- Holds the fixed end of a ball screw at the end of a table's base. Positions are (x, y) from the screw's axis, y toward the machine bed.
- Bearings: a pair, 28 mm outside, 16 mm wide together, clamped with 8.7 kN, plus up to 4.3 kN either way when the motor stalls. A retainer enters 2 mm from outside and has four M3 screws on a 35 mm circle; the motor plate fits round its 41 mm rim. A 28 x 5 mm seal faces the base's trough, which is open for 20 mm round the axis.
- Base: 3 mm pins at (±23.8, 9.5), standing out 4 mm; M5 threads at (±25.4, 1.3) and (±28.7, 24).
- Motor plate outside: four M5 at (±17, ±23), a 3 mm pin at (-29, -12).
- The carriage stops against the inner face with 4.3 kN, down to y = -14.7.
- A way cover may be added: two M3 57 mm apart and an M4 between, at y = -25.4.
- Wires 1.3 mm thick arrive at (±30, 11.2), two at -30 and four at 30; all leave at (30, 11.2).
- Room: y from -30.1 to 30.1. 300 a year.

The stack along the axis sets the thickness: 2 mm for the retainer, 16 for the bearings, 3 for a shoulder and 4.4 for the seal make 25.4 mm. The seal's last 0.6 mm stands out into the base's trough. The shoulder's 24 mm bore leaves a ring that clamping and stall together shear at 13,000 / (π x 28 x 3) = 49 MPa, so 6061 is enough. I mill it from plate, with the bearing seat, its face and the screw holes in one set-up.

One pin hole is round and the other is a slot. That fixes the position without asking for an exact pin distance.

The seal's seat with its chamfer reaches 14.5 mm from the axis, so it just misses the area where the carriage strikes. A recess 3.2 mm deep along the upper inner edge keeps the cover's threads behind that stop face.

The wires from the left cross the outer face in a bent groove, 2.5 mm wide and 5.5 deep. It passes below the bearing, and the motor plate and the retainer's rim cover it.

CAD program (FreeCAD, mm):

```python
"""Drive housing."""

import math

import FreeCAD as App
import Part
from FreeCAD import Vector

UP = Vector(0, 0, 1)
DOWN = Vector(0, 0, -1)
SIDES = (1, -1)
EDGE, MOUTH = 0.5, 0.3  # chamfers: on plates and seats, and at the mouths of holes
PITCH = {2: 0.4, 2.5: 0.45, 3: 0.5, 4: 0.7, 5: 0.8, 6: 1.0, 8: 1.25}
DRILL_POINT = 0.5 / math.tan(math.radians(59))  # height of a drill's point, in diameters
AXIS_H = 30.18
BASE_Z = 62.0
SLOT_Y = 11.2
PLATE_W, PLATE_TOP, PLATE_UNDER = 72.3, AXIS_H - 58.73, AXIS_H - 0.8
HOUSING_T = 25.4
HOUSING_Z = BASE_Z - HOUSING_T
RELIEF_Y, RELIEF_DEPTH = -19.4, 3.2
END_SCREWS = [(s * x, y) for x, y in ((25.4, 1.3), (28.7, 24.0)) for s in SIDES]
END_CBORE = (5.5, 9.0, 6.0)
DOWEL_D = 3.0
DOWEL_DEPTH = 4.5
DOWEL_PRESS = 0.02
DOWEL_PLAY, DOWEL_SLOT_L = 0.015, 4.0  # the housing is located on the base by one dowel in a reamed hole, and clocked by the other in a slot
END_DOWELS = [(s * 23.8, 9.5) for s in SIDES]
COVER_Y, COVER_SPAN, COVER_TAP = -25.4, 57.0, 5.0  # tapped holes for way covers
WIRE_HOLE_X, WIRE_HOLE_D = 30.0, 6.2
WIRE_HOLES = [(s * WIRE_HOLE_X, SLOT_Y) for s in SIDES]
WIRE_GROOVE_W, WIRE_GROOVE_DEPTH, WIRE_GROOVE_ANGLE = 2.5, 5.5, 20  # two cores wedge in it side by side
WIRE_GROOVE = [WIRE_HOLES[1], (0, SLOT_Y + WIRE_HOLE_X * math.tan(math.radians(WIRE_GROOVE_ANGLE))), WIRE_HOLES[0]]
FIXED_D = 28.0
FIXED_W = 8.0
FIXED_Z = HOUSING_Z + 2.0
SHOULDER_D = 24.0
SEAL_D = 28.0
SEAL_DEPTH = 4.4
SLEEVE_Z = FIXED_Z + 2 * FIXED_W
RETAINER_CIRCLE = 35.0
RETAINER_TAP = 7.0
PLATE_SCREWS = [(a * 17.0, b * 23.0) for a in SIDES for b in SIDES]
PLATE_TAP = 9.5
PLATE_DOWEL = (-29.0, -12.0)
COVER_HOLES = {3: [(s * COVER_SPAN / 2, COVER_Y) for s in SIDES], 4: [(0, COVER_Y)]}


def polar(r, angle):
    return r * math.cos(math.radians(angle)), r * math.sin(math.radians(angle))


RETAINER_HOLES = [polar(RETAINER_CIRCLE / 2, 45 + 90 * k) for k in range(4)]


def level(points, z):
    return [Vector(x, y, z) for x, y in points]


# Each hole is a list of solids to cut, at point p in a face that looks along way.


def sunk(p, way, d, depth):
    return [Part.makeCylinder(d / 2, depth, p, way * -1)]


def lead_in(p, way, d, size=EDGE):
    return [Part.makeCone(d / 2 + size, d / 2, size, p, way * -1)]


def drilled(p, way, d, depth):
    point = Part.makeCone(d / 2, 0, d * DRILL_POINT, p - way * depth, way * -1)
    return sunk(p, way, d, depth) + [point]


def tap_drill(d, depth):
    """Diameter and depth of the hole under a blind thread."""
    return round(d - PITCH[d], 2), depth + 2 * PITCH[d]


def tapped(p, way, d, depth):
    return sunk(p, way, d, depth) + drilled(p, way, *tap_drill(d, depth))


def counterbored(p, way, size, through):
    hole, head, depth = size
    return sunk(p, way, hole, through) + sunk(p, way, head, depth)


def ream_drill(d, depth):
    """Diameter and depth of the hole under a blind reamed one."""
    return round(d - 0.2, 1), depth + 0.6


def reamed(p, way, d, depth):
    return sunk(p, way, d, depth) + drilled(p, way, *ream_drill(d, depth)) + lead_in(p, way, d, MOUTH)


def slotted(centre, length, width, depth):
    """A slot with round ends, along x, in a face that looks up."""
    r = width / 2
    h = length / 2 - r
    a, b = centre + Vector(-h, -r, 0), centre + Vector(h, -r, 0)
    c, d = centre + Vector(h, r, 0), centre + Vector(-h, r, 0)
    wire = Part.Wire([
        Part.LineSegment(a, b).toShape(),
        Part.Arc(b, centre + Vector(h + r, 0, 0), c).toShape(),
        Part.LineSegment(c, d).toShape(),
        Part.Arc(d, centre + Vector(-h - r, 0, 0), a).toShape(),
    ])
    return [Part.Face(wire).extrude(DOWN * depth)]


def wire_groove():
    """The groove between the wire holes, rounded on the outside of its bend."""
    left, bend, right = level(WIRE_GROOVE, 0)
    r = WIRE_GROOVE_W / 2
    angle = math.radians(WIRE_GROOVE_ANGLE)
    n_left = Vector(-math.sin(angle), math.cos(angle), 0) * r
    n_right = Vector(math.sin(angle), math.cos(angle), 0) * r
    inner = bend - Vector(0, r / math.cos(angle), 0)
    sides = Part.makePolygon([bend + n_right, right + n_right, right - n_right, inner,
                              left - n_left, left + n_left, bend + n_left])
    arc = Part.Arc(bend + n_left, bend + Vector(0, r, 0), bend + n_right).toShape()
    return [Part.Face(Part.Wire(sides.Edges + [arc])).extrude(UP * WIRE_GROOVE_DEPTH)]


def chamfered(u0, u1, v0, v1, c=EDGE):
    return [(u0 + c, v0), (u1 - c, v0), (u1, v0 + c), (u1, v1 - c), (u1 - c, v1), (u0 + c, v1), (u0, v1 - c), (u0, v0 + c)]


PLATE_OUTLINE = chamfered(-PLATE_W / 2, PLATE_W / 2, PLATE_TOP, PLATE_UNDER)

corners = level(PLATE_OUTLINE, 0)
housing = Part.Face(Part.makePolygon(corners + corners[:1])).extrude(UP * HOUSING_T)
housing = housing.makeChamfer(EDGE, [e for e in housing.Edges if abs(e.CenterOfMass.z) < 1e-6])
housing = housing.cut(Part.makeBox(PLATE_W, RELIEF_Y - PLATE_TOP, RELIEF_DEPTH,
                                   Vector(-PLATE_W / 2, PLATE_TOP, HOUSING_T - RELIEF_DEPTH)))

holes = []
# bearing seat, H7
bottom = Vector(0, 0, 0)
holes += counterbored(bottom, DOWN, (SHOULDER_D, FIXED_D, SLEEVE_Z - HOUSING_Z), HOUSING_T)
holes += lead_in(bottom, DOWN, FIXED_D)
# seal seat, H8
top = Vector(0, 0, HOUSING_T)
holes += sunk(top, UP, SEAL_D, SEAL_DEPTH)
holes += lead_in(top, UP, SEAL_D)
for p in level(END_SCREWS, 0):
    holes += counterbored(p, DOWN, END_CBORE, HOUSING_T)
for p in level(RETAINER_HOLES, 0):
    holes += tapped(p, DOWN, 3, RETAINER_TAP)
for p in level(PLATE_SCREWS, 0):
    holes += tapped(p, DOWN, 5, PLATE_TAP)
holes += reamed(Vector(*PLATE_DOWEL, 0), DOWN, DOWEL_D - DOWEL_PRESS, DOWEL_DEPTH)
dowel_hole, dowel_slot = level(END_DOWELS, HOUSING_T)
holes += reamed(dowel_hole, UP, DOWEL_D + DOWEL_PLAY, DOWEL_DEPTH)
holes += slotted(dowel_slot, DOWEL_SLOT_L, DOWEL_D + DOWEL_PLAY, DOWEL_DEPTH)
for size, points in COVER_HOLES.items():
    for p in level(points, HOUSING_T - RELIEF_DEPTH):
        holes += tapped(p, UP, size, COVER_TAP)
for p in level(WIRE_HOLES, 0):
    holes += sunk(p, DOWN, WIRE_HOLE_D, HOUSING_T)
for p in level(WIRE_HOLES, HOUSING_T):
    holes += lead_in(p, UP, WIRE_HOLE_D)
holes += wire_groove()  # the wires from the left cross under the motor plate
housing = housing.cut(holes).removeSplitter()

# lead-in of the dowel slot
slot_mouth = [e for e in housing.Edges
              if abs(e.CenterOfMass.z - HOUSING_T) < 1e-6
              and e.CenterOfMass.distanceToPoint(dowel_slot) < DOWEL_SLOT_L / 2]
housing = housing.makeChamfer(MOUTH, slot_mouth)

result = housing
Part.show(result)
```
